A toy launcher shoots a light dart with about 0.03 J, and this is the dart's front end. It has to be soft enough for a face and should stick to a window pane.

The stem is polypropylene, 54.5 mm long and 4.4 mm thick, with a head 7 mm across and 2 mm long at its front. The launcher's muzzle ends 24 mm behind the stem's front face, and the tip must stay clear of it when the dart is loaded.

EN 71-1 wants the whole dart to be at least 57 mm long. The tip may not come off under a 90 N pull or a 0.34 N m twist, because a loose one could choke a child. Tip and stem together should stay under 2 g. One goes with each toy, 100,000 a year.

A tip pushed on by hand could be pulled off by hand, so I mould it over the stem. TPE is soft, and a grade made for polypropylene bonds to it as well.

The sleeve is about 9.4 mm across and covers the last 5.5 mm of the stem. Of that, 3.5 mm lies behind the head. This helps the bond but can't replace it: to slip off, the soft ring need only stretch from 4.4 to 7 mm, or 60%. A TPE of 60 Shore A then presses on the head's side, 44 mm², with roughly 0.6 MPa. Even at a friction of 1 that holds only some 26 N, far from 90 N. So the bond has to hold the tip. It covers about 124 mm² on the stem's sides and front face, and 90 N puts 0.7 MPa into it. The head is round, so the bond alone takes the twist too: 0.34 N m puts about 1 MPa of shear into it. Round the head the wall is about 1.1 mm, or 28 mm² of section. A 90 N pull puts some 3.2 MPa into it. TPE stretches a lot at that stress, so this is the first thing to test, along with the bond under both pull and twist.

In front it opens into a suction cup 15 mm across with a thin rim. The hollow is 3.6 mm deep, and 1.6 mm of soft material lies over the stem's hard end. The cup adds 5.2 mm, which brings the dart to 59.7 mm. The sleeve ends 18.5 mm in front of the muzzle.

CAD program (build123d, mm):

```python
"""Dart tip. A suction cup, moulded over the stem's head.

x runs forward along the dart's axis. The stem's front face lies at x = 68, and the muzzle ends at x = 44.
"""

from build123d import *

PLUNGER_L = 6.5
PLUNGER_X = 7
CATCH_X = 26.9
DART_D = 4.4  # nowhere thinner, so that it bears the 0.34 N m and the 90 N of EN 71-1
DART_BARB_D = 5.8
DART_FINS = (30.4, 56)
DART_HEAD_D, DART_HEAD_L = 7, 2
DART_END = 68  # with its cup the dart is over the 57 mm that EN 71-1 asks
SLEEVE_D, SLEEVE_L = 9.4, 5.5
CUP_D = 15


def make_dart_stem():
    """The barb's slope pushes the catch aside as the dart is loaded; four fins guide it in the muzzle."""
    r, barb, head, tail = DART_D / 2, DART_BARB_D / 2, DART_HEAD_D / 2, PLUNGER_X + PLUNGER_L
    start, end = DART_FINS
    with BuildPart() as stem:
        with BuildSketch():
            Polygon((tail, 0), (tail, r - 0.6), (tail + 1.5, r), (CATCH_X - 4.5, r), (CATCH_X - 1, barb), (CATCH_X, barb), (CATCH_X, r),
                    (DART_END - DART_HEAD_L, r), (DART_END - DART_HEAD_L, head), (DART_END - 0.5, head), (DART_END, head - 0.5),
                    (DART_END, 0), align=None)
        revolve(axis=Axis.X)
        for plane in (Plane.XY, Plane.XZ):
            with BuildSketch(plane):
                Polygon((start, r - 0.2), (start + 2, barb), (end - 2, barb), (end, r - 0.2), (end, 0.2 - r), (end - 2, -barb),
                        (start + 2, -barb), (start, 0.2 - r), align=None)
            extrude(amount=0.5, both=True)
    return stem.part


r = SLEEVE_D / 2
with BuildPart() as tip:
    with BuildSketch():
        Polygon((DART_END - SLEEVE_L, 0), (DART_END - SLEEVE_L, r - 0.2), (DART_END + 1.4, r), (DART_END + 4.4, CUP_D / 2),
                (DART_END + 5.2, CUP_D / 2), (DART_END + 5.2, CUP_D / 2 - 0.5), (DART_END + 2.2, r - 1.2), (DART_END + 1.6, 0),
                align=None)
    revolve(axis=Axis.X)
    add(make_dart_stem(), mode=Mode.SUBTRACT)

result = tip.part
```
